Metal fingertips of a robot hand slip on smooth objects, so each needs a soft gripping surface on its flat inner face. That face is 14.75 mm wide and free from 7 to 34 mm beyond the last joint, and the thumb's own pad, 9 × 10 mm, meets it about 23 mm from that joint. The finger presses with 3.6 N, or 7 N at its peak, on dry goods indoors, and with eight fingers a robot 800 pieces are needed a year; rental use wears them, so they should be cheap to replace.

Natural rubber grips dry surfaces well and comes as sheet, so I cut the pads flat from 1 mm stock and bond them on. A worn one is peeled off and replaced, and the piece needs no mould.

It measures 17 × 10 mm. Centred 23 mm from the joint, it covers 14.5 to 31.5 mm and stays on the free part of the face at both ends. It is longer than the thumb's pad by 4 mm each way, so the two still meet fully when the grip is slightly off. Across the face more than 2 mm of metal stays free on each side, which keeps the rubber's edge away from the finger's corners.

The corners have a 3 mm radius, because square ones are the first to lift. The thumb's pad has the same corners and so an area of 82 mm². Against it the pressure at 7 N is 7 / 82 = 0.09 MPa, so 1 mm of rubber is not squeezed out. An object's edge presses harder: 1 mm wide across the pad, it gives 7 / 10 = 0.7 MPa, which dents the rubber but is far below its strength of some 15 MPa.

The model, in CadQuery:

```python
"""Finger pad. Origin: the middle of its bonded face, 23 mm from the finger's last joint; y runs along the finger, and z out of the metal."""

import cadquery as cq

PAD = (17, 10, 1)

long, wide, thick = PAD

result = (
    cq.Workplane("XY")
    .box(wide, long, thick, centered=(True, True, False))
    .edges("|Z")
    .fillet(3)
)
```
